- Frees a 6 mm air tube from its push-in socket when pressed by hand, and guides the tube in.
- Datum: the outer face of a brass collar, 12 mm across; depths run inward.
- Collar bore: 8 mm down to 3.9 mm, then 8.8 mm down to 6.7 mm. The ring enters from outside, after the collar is in place, and must then stay in.
- A toothed steel ring holds the tube. Its teeth start at 7 mm depth on a circle of 8.2 mm and slope inward to 5.6 mm at 8 mm depth. At rest the part mustn't touch them; pressed, it must lift them.
- It must not pull out while a tube is fitted.
- Press travel about 1 mm, by fingertip. 0 to 60 °C.
- 4,000 a year, two for each cylinder.

The part must squeeze through an 8 mm bore and then catch behind its step, so it needs springy fingers. Acetal bends without tiring and slides well. At 4,000 a year it is moulded.

Two crossed slits, 1 mm wide and 6 mm long, divide the sleeve into four fingers. A bead of 8.6 mm near their ends hooks 0.3 mm behind the collar's step. With the tube in, the 6.2 mm bore lets a finger give way by only 0.1 mm, so the ring can't be pulled out.

The nose tapers to 7.1 mm. At rest it ends at 6.8 mm depth, clear of the teeth; pressed, it reaches 7.7 mm and folds them open. A flange 12 mm across and 1.8 mm thick takes the fingertip and stops on the collar after 0.9 mm.

The mouth has a 0.7 mm chamfer, so a tube cut slightly askew still finds its way in.

The model, in OpenSCAD:

```openscad
// Release ring. Its nose lies on z = 0 and z runs outward; at rest the collar's outer face is at z = 6.8.
// SOCKET_TO, RELEASE_AT, COLLAR_AT and MOUTH count outward from a place 21 mm inside that face.

$fn = 96;
eps = 0.01;

EDGE = 0.3;
SMALL_EDGE = 0.2;
SOCKET_TO = 19.3;
COLLAR_T = 1.7;
COLLAR_SEAT_L = 5;
COLLAR_RECESS_L = 2.8;
RELEASE_D = 12;
RELEASE_T = 1.8;
RELEASE_TRAVEL = 0.9;
RELEASE_LEAD = 0.7;
RELEASE_AT = 14.2;
RELEASE_BORE = 6.2;
RELEASE_SLEEVE_D = 7.8;
RELEASE_NOSE_D = 7.1;
RELEASE_BEAD_D = 8.6;
RELEASE_SLIT_W = 1;
RELEASE_SLIT_L = 6;
MOUTH = SOCKET_TO + COLLAR_T + RELEASE_TRAVEL + RELEASE_T;

COLLAR_AT = SOCKET_TO - COLLAR_SEAT_L;
RELEASE_L = MOUTH - RELEASE_AT;

catch = COLLAR_AT + COLLAR_RECESS_L - RELEASE_AT;

// The half section of a round piece, from its corners as [diameter, z].
module half_section(corners) {
    polygon([for (c = corners) [c[0] / 2, c[1]]]);
}

// The outline of a cylinder with both edges chamfered.
function broken(d, z0, z1, edge = EDGE) =
    [[d - 2 * edge, z0], [d, z0 + edge], [d, z1 - edge], [d - 2 * edge, z1]];

// The fillet between a sleeve and the flange above it, whose underside is at z.
function inner_fillet(d, z, r) =
    [for (a = [180:-7.5:90]) [d + 2 * r * (1 + cos(a)), z - r * (1 - sin(a))]];

difference() {
    rotate_extrude()
        half_section([
            [RELEASE_BORE, 0],
            [RELEASE_NOSE_D, 0],
            [RELEASE_BEAD_D, catch - 1],
            [RELEASE_BEAD_D, catch],
            [RELEASE_SLEEVE_D, catch],
            each inner_fillet(RELEASE_SLEEVE_D, RELEASE_L - RELEASE_T, SMALL_EDGE),
            each broken(RELEASE_D, RELEASE_L - RELEASE_T, RELEASE_L),
            // A chamfer at the mouth of the bore.
            [RELEASE_BORE + 2 * RELEASE_LEAD, RELEASE_L],
            [RELEASE_BORE, RELEASE_L - RELEASE_LEAD]
        ]);

    for (turn = [0, 90])
        rotate([0, 0, turn])
            translate([-RELEASE_D / 2, -RELEASE_SLIT_W / 2, -eps])
                cube([RELEASE_D, RELEASE_SLIT_W, RELEASE_SLIT_L + eps]);
}
```
